Lever for a micro servo, supplied with each of 30,000 a year. It goes on a brass spline of 25 teeth, 5.9 mm across, 5.25 at the roots and 3.3 long, with an M3 thread in its centre. It must sit there without play and come off again.

Ball links with M3 screws attach 16 and 20 mm from the axis. The worst pull is 44 N across the lever at the outer hole, in both directions.

Take the lever's underside as datum. The spline enters it by 3.05 mm, and the servo's cover reaches up to 0.4 below the datum, 7 mm from the axis, under the full sweep. The customer may also use a centre screw. Outdoor use, wet and muddy.

No play, yet removable, points to a clamp. The hub has a broached 25-tooth socket with 0.04 of play. A slit 1 mm wide runs from the socket out through two lugs, and an M2 screw 6.6 from the axis closes it. One lug is clear, the other tapped. The teeth carry the torque and the clamp takes up the play.

6061-T6 milled from bar is light and strong enough, and anodising protects it. The socket is 3.05 deep, and its pilot runs to 3.5 for the broach's chips. Above it, a 3.3 hole and a recess 7.9 across take the M3 centre screw.

The hub is 5.5 high, but the beam only 3. It tapers from a 6 mm radius at the hub to 3.9 at the tip. A window saves mass and leaves two rails 1.85 wide. At 44 N they see about 75 MPa, under a third of yield. The beam lies level with the hub's top, so its underside is 2.5 above the datum and well clear of the cover. The lugs are flat underneath and pass 0.4 above it.

CAD program (CadQuery, mm):

```python
"""Arm."""

import math
import cadquery as cq

SPLINE_TEETH, SPLINE_D, SPLINE_ROOT, SPLINE_LAND = 25, 5.9, 5.25, 0.1  # 25T servo spline
ARM_HUB_R, ARM_TIP_R, ARM_TIP_X, ARM_CHAMFER = 6, 3.9, 19.2, 0.3
ARM_H, ARM_BEAM = 5.5, 3
ARM_LUG_X, ARM_LUG_W, ARM_LUG_ROUND, ARM_LUG_BLEND, ARM_SLIT = -9.6, 8.4, 2, 1.7, 1
ARM_RECESS_D, ARM_RECESS_H, ARM_HOLE = 7.9, 1, 3.3
ARM_SOCKET_H, ARM_SOCKET_PLAY = 3.05, 0.04  # 25T servo spline
ARM_PILOT_H = 3.5  # room for the broach's chips
ARM_LINKS, ARM_LINK_D = (16, 20), 3  # M3 for ball links
ARM_WINDOW_LINK_R, ARM_WINDOW_END, ARM_WINDOW_RAIL, ARM_WINDOW_CORNER = 2.7, 13.6, 1.85, 0.9
ARM_CLAMP_X = -6.6
ARM_CLAMP_D = 2
ARM_CLAMP_HOLE = 2.2


def polar(radius, degrees):
    return radius * math.cos(math.radians(degrees)), radius * math.sin(math.radians(degrees))


def spline(play=0):
    """The corners of the 25T serration."""
    step, tip, root = 360 / SPLINE_TEETH, (SPLINE_D + play) / 2, (SPLINE_ROOT + play) / 2
    land = math.degrees(SPLINE_LAND / SPLINE_D)
    corners = ((tip, -land), (tip, land), (root, step / 2 - land), (root, step / 2 + land))
    return [polar(r, a + k * step) for k in range(SPLINE_TEETH) for r, a in corners]


def arm_outline(z=0, beam=True):
    """The arm from above; without its beam, the hub and the clamp lugs."""
    lean = math.degrees(math.acos((ARM_HUB_R - ARM_TIP_R) / ARM_TIP_X))
    hub, (tip_x, tip_y) = polar(ARM_HUB_R, lean), polar(ARM_TIP_R, lean)

    # Centre of the blend between lug and hub, and where it meets the hub
    reach = ARM_HUB_R + ARM_LUG_BLEND
    blend_y = ARM_LUG_W / 2 + ARM_LUG_BLEND
    blend_x = -math.sqrt(reach**2 - blend_y**2)
    neck_x, neck_y = blend_x * ARM_HUB_R / reach, blend_y * ARM_HUB_R / reach

    outline = (
        cq.Workplane("XY", origin=(0, 0, z))
        .moveTo(ARM_LUG_X, -ARM_LUG_W / 2)
        .lineTo(blend_x, -ARM_LUG_W / 2)
        .tangentArcPoint((neck_x, -neck_y), relative=False)
    )
    if beam:
        outline = (
            outline.threePointArc((0, -ARM_HUB_R), (hub[0], -hub[1]))
            .lineTo(ARM_TIP_X + tip_x, -tip_y)
            .threePointArc((ARM_TIP_X + ARM_TIP_R, 0), (ARM_TIP_X + tip_x, tip_y))
            .lineTo(*hub)
            .threePointArc((0, ARM_HUB_R), (neck_x, neck_y))
        )
    else:
        outline = outline.threePointArc((ARM_HUB_R, 0), (neck_x, neck_y))
    return (
        outline.tangentArcPoint((blend_x, ARM_LUG_W / 2), relative=False)
        .lineTo(ARM_LUG_X, ARM_LUG_W / 2)
        .close()
    )


def arm_window_half(x):
    return ARM_HUB_R - ARM_WINDOW_RAIL - x * (ARM_HUB_R - ARM_TIP_R) / ARM_TIP_X


def arm_window():
    corners = [(x, side * arm_window_half(x)) for x, side in ((0, 1), (0, -1), (ARM_WINDOW_END, -1), (ARM_WINDOW_END, 1))]
    return (
        cq.Workplane("XY")
        .polyline(corners)
        .close()
        .extrude(ARM_H)
        .cut(cq.Workplane("XY").circle(ARM_HUB_R).extrude(ARM_H))
        .cut(cq.Workplane("XY").center(ARM_LINKS[0], 0).circle(ARM_WINDOW_LINK_R).extrude(ARM_H))
        .edges("|Z")
        .filter(lambda e: abs(e.Center().y) > 1)
        .fillet(ARM_WINDOW_CORNER)
    )


arm = (
    arm_outline(ARM_H)
    .extrude(-ARM_BEAM)
    .cut(arm_window())
    .faces(">Z")
    .edges()
    .chamfer(ARM_CHAMFER)
    .union(arm_outline(beam=False).extrude(ARM_H - ARM_BEAM))
)

lugs = (
    cq.Workplane("XY", origin=(ARM_LUG_X, 0, 0))
    .box(2 * ARM_TIP_X, 4 * ARM_HUB_R, ARM_H, centered=(False, True, False))
    .edges("|Y and <X")
    .fillet(ARM_LUG_ROUND)
)
arm = arm.intersect(lugs)

arm = (
    arm.faces(">Z")
    .workplane(origin=(0, 0, ARM_H))
    .cboreHole(ARM_HOLE, ARM_RECESS_D, ARM_RECESS_H)
    .cut(
        cq.Workplane(
            obj=cq.Solid.makeCone(
                ARM_RECESS_D / 2,
                ARM_RECESS_D / 2 + ARM_CHAMFER,
                ARM_CHAMFER,
                pnt=cq.Vector(0, 0, ARM_H - ARM_CHAMFER),
            )
        )
    )
    .faces(">Z")
    .workplane(origin=(0, 0, ARM_H))
    .pushPoints([(x, 0) for x in ARM_LINKS])
    .cskHole(ARM_LINK_D, ARM_LINK_D + 2 * ARM_CHAMFER, 90)
)

arm = arm.cut(cq.Workplane("XY").polyline(spline(ARM_SOCKET_PLAY)).close().extrude(ARM_SOCKET_H))
arm = arm.cut(cq.Workplane("XY").circle(SPLINE_ROOT / 2).extrude(ARM_PILOT_H))

# Slit, and the clamp screw's hole: clear in one lug, tapped M2 in the other
arm = arm.cut(
    cq.Workplane("XY", origin=(ARM_LUG_X, 0, 0)).box(-ARM_LUG_X, ARM_SLIT, ARM_H, centered=(False, True, False))
)
clamp = cq.Workplane("XZ", origin=(ARM_CLAMP_X, 0, ARM_H / 2))
arm = arm.cut(clamp.circle(ARM_CLAMP_HOLE / 2).extrude(ARM_HUB_R))
arm = arm.cut(clamp.circle(ARM_CLAMP_D / 2).extrude(-ARM_HUB_R))

result = arm
```
